A portable bench syringe pump, built 800 times a year and wiped with ethanol, needs the carriage that drives both plungers between two fixed blocks 147 mm apart, and can stand 123 mm clear of the one that holds the syringes. From the 8 mm lead screw's axis (y back, z up), 6 mm rods at y = ±31 mm carry it on bushes 8 mm outside and 3.8 mm long, the deck lies at z = −11 mm, and the plungers, at y = ±18 mm and z = 18.5 to 32.3 mm, load it with up to 385 N together. A 12 mm round half nut enters from the front, reaches y = 10 mm and moves back 2.5 mm to release, against a 9 mm spring that ends at y = 24 mm; a plunger retainer slides on 3.8 mm pins, 12 mm long, at y = ±37.5, z = 16 mm, and is drawn up by an M4 screw at y = 0, z = 23.5 mm.

Thickness is the size that matters most. The plungers push up to 32.3 mm above the screw and tilt the carriage on its rods, so a long bush span helps, but every millimetre costs room for the plungers. At 20 mm thick it leaves 147 − 20 = 127 mm for the 123 needed, and tilting adds 2 × 0.15 × 32.3 / 20 = 48% friction. The 12 mm cross bore then leaves 4 mm in each face, just enough for a 3.8 mm bush.

It is milled from aluminium and anodised. With about 70 cm³ of metal, steel would add 0.36 kg to a pump that is carried.

The block is 84 mm wide. Its top, at 39 mm, stands 6.7 mm above the highest plunger axis, and its foot clears the deck by 2 mm. The cross bore ends in a step at 12.5 mm that stops the nut after its 2.5 mm. A narrower 9.5 mm hole behind it houses the spring and ends 3 mm short of the rear bush's hole.

The part in OpenSCAD (millimetres):

```openscad
// Pusher.

$fn = 96;
eps = 0.01;

BLOCK_R = 3;
ROD_Y = 31;
PUSHER_L = 20;
PUSHER_W = 84;
PUSHER_FOOT = -9;
PUSHER_TOP = 39;
BUSH_D = 8;
SCREW_HOLE = 10;
NUT_D = 12;
NUT_BACK = 10;
RELEASE = 2.5;
BORE_END = NUT_BACK + RELEASE;
SPRING_END = 24;
SPRING_HOLE = 9.5;
PIN_D = 4;
PIN_L = 12;
PIN_Y = 37.5;
PIN_Z = 16;
DRAW_Z = 23.5;
DRAW_HOLE = 4.3;
SIDES = [-1, 1];

// Rotations that turn +z to the outward normal of a face
RIGHT_FACE = [0, 90, 0];
FRONT_FACE = [90, 0, 0];

// Holes that go in from a face.
module drill(places, face, d, depth) {
    for (p = places)
        translate(p) rotate(face) translate([0, 0, -depth])
            cylinder(d = d, h = depth + eps);
}

module ream(places, face, d, depth) {
    drill(places, face, d, depth);
    drill(places, face, d - 0.2, depth + 1);
}

// A bar across the screw, with rounded top corners.
module block(length, width, foot, top) {
    rotate([90, 0, 90])
        linear_extrude(length, center = true)
            hull() {
                translate([-width / 2, foot])
                    square([width, top - foot - BLOCK_R]);
                for (s = SIDES)
                    translate([s * (width / 2 - BLOCK_R), top - BLOCK_R])
                        circle(BLOCK_R);
            }
}

right = PUSHER_L / 2;
front = -PUSHER_W / 2;

difference() {
    block(PUSHER_L, PUSHER_W, PUSHER_FOOT, PUSHER_TOP);
    drill([for (s = SIDES) [right, s * ROD_Y, 0]], RIGHT_FACE, BUSH_D, PUSHER_L + eps);
    drill([[right, 0, 0]], RIGHT_FACE, SCREW_HOLE, PUSHER_L + eps);
    drill([[right, 0, DRAW_Z]], RIGHT_FACE, DRAW_HOLE, PUSHER_L + eps);
    ream([for (s = SIDES) [right, s * PIN_Y, PIN_Z]], RIGHT_FACE, PIN_D, PIN_L + 1);
    drill([[0, front, 0]], FRONT_FACE, NUT_D, BORE_END - 0.5 - front);
    drill([[0, front, 0]], FRONT_FACE, NUT_D - 0.2, BORE_END - front);  // its floor stops the half nut
    drill([[0, front, 0]], FRONT_FACE, SPRING_HOLE, SPRING_END - front);
}
```
